A person stands on this part of a lift platform. It covers a frame 740 mm wide, from the frame's front edge back to an upright sheet 445 mm behind it. Members 31.75 mm wide run along both sides, and cross members support it from 0 to 32, 207 to 238 and 423 to 455 mm behind the front edge. Guardrail posts, 31.75 mm square with 3 mm walls, stand on it directly above a side member; a 500 N push on the rail 1.2 m up puts 600 N·m into a post's foot. The person weighs 1,000 N. Dry indoor use, 400 a year.

The largest open field is 185 mm, between the middle and rear cross members. A flat sheet of mild steel S235, 3.04 mm thick, spans it. Taking a strip as wide as its span, simply supported, a 1,000 N foot in the middle gives about 160 MPa and a sag of 1.5 mm. Real panels are held at their edges and do better.

The posts stand over the side members, so their load passes straight through the sheet and does not bend it, provided that the sheet is also welded from below to the inner faces of the members. An outward push lifts a post's inner wall with over 20 kN, and with a weld along the outer edge alone the sheet would bend and peel up there. Each post needs about 80 mm of this inner weld. The post's wall reaches about 210 MPa at its foot, and the sheet sees much the same through its thickness. That is close to this steel's 235 MPa, so these welds need a load test.

The piece is a plain laser-cut rectangle of 445 × 740 mm, flush with the frame's outer faces so that it can be welded along its edges. It has no holes or folds.

The part in CadQuery (millimetres):

```python
"""Floor."""

import cadquery as cq

SHEET = 3.04
HALF = 370
DECK_X = 445

result = cq.Workplane("XY").box(DECK_X, 2 * HALF, SHEET, centered=(False, True, True))
```
